An upright plate on a robot's turret must hold the reducer that swings a crank, and take its 300 N m of torque together with 2.4 kN from the crank's push rod, which runs 41.5 mm to the side of the plate's middle. From the reducer's axis, the turret's floor is 158 mm below, with M8 screws coming up at 26 and 78 mm to each side and 6 mm dowels at 52; the reducer has a 110 mm spigot and twelve M6 on a 126 mm circle, and a motor bracket is held by M8 screws 65 mm forward, 100 and 128 mm down. A sheet roof, falling 4.5 degrees to the rear, passes 95 mm above the axis, and a 6 mm pin through plate and crank, 105 mm out and 45 degrees above the rear, sets the crank's zero; 100 a year, indoors.

The crank's zero and the motor's place both depend on this plate standing still, so it is solid 15 mm 6061. The outline is laser cut, and the reducer's seat and the foot are milled in one set-up, which keeps the axis true to the floor.

A 92 mm radius round the axis surrounds the twelve screws and passes under the roof with nearly 3 mm to spare. The sides drop straight to a foot 184 mm wide. In the plate's own plane the foot holds at worst 2.4 kN × 158 mm + 300 N m = 680 N m, about 3.9 kN on each outer M8, whose threads are 18 mm deep. When the rod stands upright it also tips the plate sideways, with 2.4 kN × 41.5 mm = 100 N m. Over the 7.5 mm from the screws to the foot's edge that is 13.3 kN, or 3.3 kN on each of the four, and the rod's straight pull adds 0.6 kN. Even all at once, 7.8 kN, is only half of the 16 kN or so to which an M8 of class 8.8 is tightened.

A small lobe to the upper rear carries the 6 mm setting hole. Two threads take the motor bracket.

CAD program (FreeCAD, mm):

```python
"""Elbow cheek, drawn lying flat about the reducer's axis: x is forward and y is the height, UP runs through the plate, and the reducer lies on the face z = 15."""

import math
import FreeCAD as App
import Part
from FreeCAD import Vector

CYCLO_140 = (140, 110, 126, 6, 92, 70, 48)
PITCH = {3: 0.5, 4: 0.7, 5: 0.8, 6: 1, 8: 1.25, 10: 1.5, 12: 1.75, 13.16: 1.337, 20.96: 1.814}
CLEAR = {3: 3.4, 4: 4.5, 5: 5.5, 6: 6.6, 8: 9, 10: 11, 12: 12.5}
SLEW_Z = 580
SHOULDER = (100, 750)
THICK, RECESS = 15, 3  # turret plates; depth of a reducer's pilot
BASE_Z = SLEW_Z - RECESS
MARK_R = 105
CRANK_MARK = 135
CHEEK_R, CHEEK_FOOT = 92, BASE_Z + THICK - SHOULDER[1]
CHEEK_SCREW_X, CHEEK_DOWEL_X = (-78, -26, 26, 78), (-52, 52)
ELBOW_PLATE_SCREWS = [(65, -100), (65, -128)]
UP = Vector(0, 0, 1)
BACK = Vector(0, 1, 0)


def polar(radius, angle, about=(0, 0)):
    return about[0] + radius * math.cos(math.radians(angle)), about[1] + radius * math.sin(math.radians(angle))


def ring(diameter, count, z=0, first=0):
    """Points on a bolt circle."""
    return [(*polar(diameter / 2, first + 360 * k / count), z) for k in range(count)]


def holes(diameter, spots, way, depth):
    return [Part.makeCylinder(diameter / 2, depth, Vector(*spot), way) for spot in spots]


def seat(diameter, mouth, floor):
    """A bore for a bearing or a pilot, with its lead-in."""
    profile = [(0, mouth), (diameter + 1, mouth), (diameter, mouth + math.copysign(0.5, floor - mouth)), (diameter, floor), (0, floor)]
    points = [Vector(d / 2, 0, z) for d, z in profile]
    face = Part.Face(Part.makePolygon(points + points[:1]))
    return face.revolve(Vector(0, 0, 0), Vector(0, 0, 1), 360)


def blind_threads(size, spots, way, depth):
    """Tapped holes, with the core drilled three pitches deeper."""
    return holes(size, spots, way, depth) + holes(round(size - PITCH[size], 1), spots, way, depth + 3 * PITCH[size])


def lobes(circles):
    """The outline round circles (x, y, radius), listed anticlockwise, joined by their tangents."""
    pairs = list(zip(circles, circles[1:] + circles[:1]))
    turns = [math.degrees(math.atan2(b[1] - a[1], b[0] - a[0]) - math.acos((a[2] - b[2]) / math.dist(a[:2], b[:2]))) for a, b in pairs]
    edges = []
    for k, (a, b) in enumerate(pairs):
        if a[2]:
            start, sweep = turns[k - 1], (turns[k] - turns[k - 1]) % 360
            arc = [Vector(*polar(a[2], start + sweep * t, a), 0) for t in (0, 0.5, 1)]
            edges.append(Part.Arc(*arc).toShape())
        edges.append(Part.LineSegment(Vector(*polar(a[2], turns[k], a), 0), Vector(*polar(b[2], turns[k], b), 0)).toShape())
    return Part.Face(Part.Wire(edges))


reducer = CYCLO_140
inner = THICK
plate_screws = ELBOW_PLATE_SCREWS
mark = CRANK_MARK

_, spigot, circle, screw = reducer[:4]
feet = [(-CHEEK_R, CHEEK_FOOT, 0), (CHEEK_R, CHEEK_FOOT, 0)]

plate = lobes([*feet, (0, 0, CHEEK_R)]).extrude(UP * THICK)
pointer = lobes([(*polar(CHEEK_R - 24, mark), 24), (*polar(MARK_R, mark), 11)]).extrude(UP * THICK)
plate = plate.fuse(pointer).removeSplitter()
plate = plate.cut(holes(6, [(*polar(MARK_R, mark), 0)], UP, THICK))
plate = plate.cut(seat(spigot, inner, THICK - inner))
plate = plate.cut(holes(CLEAR[screw], ring(circle, 12), UP, THICK))
plate = plate.cut(holes(8, [(*p, 0) for p in plate_screws], UP, THICK))
plate = plate.cut(blind_threads(8, [(x, CHEEK_FOOT, THICK / 2) for x in CHEEK_SCREW_X], BACK, 18))
plate = plate.cut(holes(6, [(x, CHEEK_FOOT, THICK / 2) for x in CHEEK_DOWEL_X], BACK, 14))

result = plate.removeSplitter()
Part.show(result)
```
